Background: a 14 W woofer in a reception robot plays through slots in the front shell. The slots, and four screws beside them, need a cover that lets the sound out.

Requirements, measured from the floor under the robot's centre (z up, x across):
- It lies on the shell's concave face, which on the centre line is 133 mm ahead of the datum at z = 230, 90 at 301 and 76 at 381. Sideways it falls back by 7 × (x/100)² mm.
- Nine slots, 4 × 34 mm, stand 8 mm apart, centred at x = 0, z = 275.
- Screw wells, 10 mm across where they open in the face, lie at x = ±53, z = 310 and 355.
- A plastic trim 1.5 mm thick borders it above, from z = 371 in the middle to 403 at x = ±66, and rings a button at z = 350 with a radius of 25 mm.
- It comes off for access to the screws.
- No load but a visitor's touch. 2,000 a year.

Sound has to pass over the slots, a patch of 68 × 34 mm, and the piece has to bend with the shell. Open-cell foam faced with cloth does both. A moulded plastic grille would need hundreds of small holes there, and would show the slots behind them.

Flat foam would lift off a concave face, so it is pressed hot to the shell's shape in a two-plate mould. It is 3.2 mm thick, enough to bridge the 10 mm wells. It is held by tape, which can be pulled out to reach the screws.

The outline starts at z = 233, below the slots, which end at z = 258. It is about ±63 wide at z = 300 and ±71 at z = 345, so it covers the wells, whose outer edges lie at x = ±58. It keeps 0.3 mm from the trim along the top and round the button's ring, so that the soft edge isn't squashed when it goes in.

The part in build123d (millimetres):

```python
"""Grille. Open-cell foam that lets the woofer's sound out."""

import math
from functools import cache
from build123d import *

FRONT, REAR = -1, 1
DRAFT = 0.75  # on the edges of openings, wells and trims
SEAM = 0.3  # gap between neighbouring covers
TAPE = 0.05  # bond line under trims and windows
SCOOP = {FRONT: ((172, 203), (133, 230), (111, 254), (98, 277), (90, 301), (83, 337), (76, 381), (66, 462), (57, 514), (48, 556)),
         REAR: ((150, 262), (120, 274), (108, 286), (99, 305), (92, 336), (84, 392), (71, 473), (63, 514), (54, 556))}
SCOOP_CROWN = 7  # how far the scoop falls back 100 from the centre line
GRILLE_T = 3.2
GRILLE_EDGE = ((0, 233), (26, 236), (45, 247), (57, 269), (63, 300), (71, 345), (81, 402), (87, 445), (91, 490))
GRILLE_TOP = ((0, 371), (28, 373), (50, 384), (66, 403))
POWER_Z = 350
POWER_RING_R = 25


def tan(degrees):
    return math.tan(math.radians(degrees))


def closed(edge, y=None):
    """An arch shut by its chord, or by a chord that lies further back at y."""
    a, b = edge @ 1, edge @ 0
    corners = [a, b] if y is None else [a, Vector(a.X, y, a.Z), Vector(b.X, y, b.Z), b]
    return Wire([edge, *(Edge.make_line(p, q) for p, q in zip(corners, corners[1:]))])


@cache
def scoop(side, inset=0.0):
    """All that lies behind the concave face of the front or the rear shell."""
    line, wires = Edge.make_spline([Vector(0, side * y, z) for y, z in SCOOP[side]]), []
    points = [line @ (k / 14) + Vector(0, -side * (line % (k / 14)).Z, side * (line % (k / 14)).Y) * inset for k in range(15)]
    for x in (-190, 0, 190):
        back = Vector(x, -side * SCOOP_CROWN * (x / 100) ** 2)
        face = Edge.make_spline([p + back for p in points])
        a, b = face @ 1, face @ 0
        corners = [a, Vector(x, -side * (20 + inset), a.Z), Vector(x, -side * (20 + inset), 150 - inset), Vector(x, side * 260, 150 - inset), b]
        wires.append(Wire([face, *(Edge.make_line(p, q) for p, q in zip(corners, corners[1:]))]))
    return Solid.make_loft(wires)


def block(x, y, z):
    """A box between pairs of limits."""
    (x0, x1), (y0, y1), (z0, z1) = sorted(x), sorted(y), sorted(z)
    return Solid.make_box(x1 - x0, y1 - y0, z1 - z0, Plane((x0, y0, z0)))


def grown(points, by):
    """The points of an outline, each moved square to it: to the right of its run for a positive distance."""
    line, out = Edge.make_spline([Vector(p) for p in points]), []
    for p in points:
        way = line.tangent_at(line.param_at_point(Vector(p)))
        out.append((p[0] + way.Y * by, p[1] - way.X * by))
    return out


def mirrored(half):
    return [(-x, z) for x, z in half[:0:-1]] + list(half)


def outline_body(half, side, by=0.0, draft=DRAFT, span=(-10, 190)):
    """A prism along y with a mirrored outline, shut by its chord; it widens toward that side."""
    wires = []
    for y in span:
        edge = Edge.make_spline([Vector(x, side * y, z) for x, z in grown(mirrored(half), by + (y - 80) * tan(draft))])
        wires.append(closed(edge))
    return Solid.make_loft(wires, ruled=True)


def under_cloth(by=0.0):
    """The room of the cloth grille: under the trim's lower edge, and outside the ring round the power button."""
    top = GRILLE_TOP[-1][1] - by
    return block((-120, 120), (-30, -190), (200, top)) - outline_body((*GRILLE_TOP, (76, 425)), FRONT, by, span=(20, 200)) - ring_body(by)


def ring_body(by=0.0):
    with BuildPart() as tool:
        with BuildSketch(Plane.XZ.offset(20)):
            with Locations((0, POWER_Z)):
                Circle(POWER_RING_R + by)
            flare = [(POWER_RING_R + by + dx, POWER_Z + dz) for dx, dz in ((-0.3, -2), (3, 20 - by), (14, 31))]
            Polygon(*flare, *((-x, z) for x, z in flare[::-1]), align=None)
            fillet(vertices().group_by(Axis.Y)[-2], 9 - by)
        extrude(amount=180)
    return tool.part.solid()


with BuildPart() as cloth:
    add(outline_body(GRILLE_EDGE, FRONT, span=(35, 160)))
    add(scoop(FRONT, -GRILLE_T - TAPE), mode=Mode.INTERSECT)
    add(scoop(FRONT, -TAPE), mode=Mode.SUBTRACT)
    add(under_cloth(SEAM), mode=Mode.INTERSECT)

result = cloth.part
```
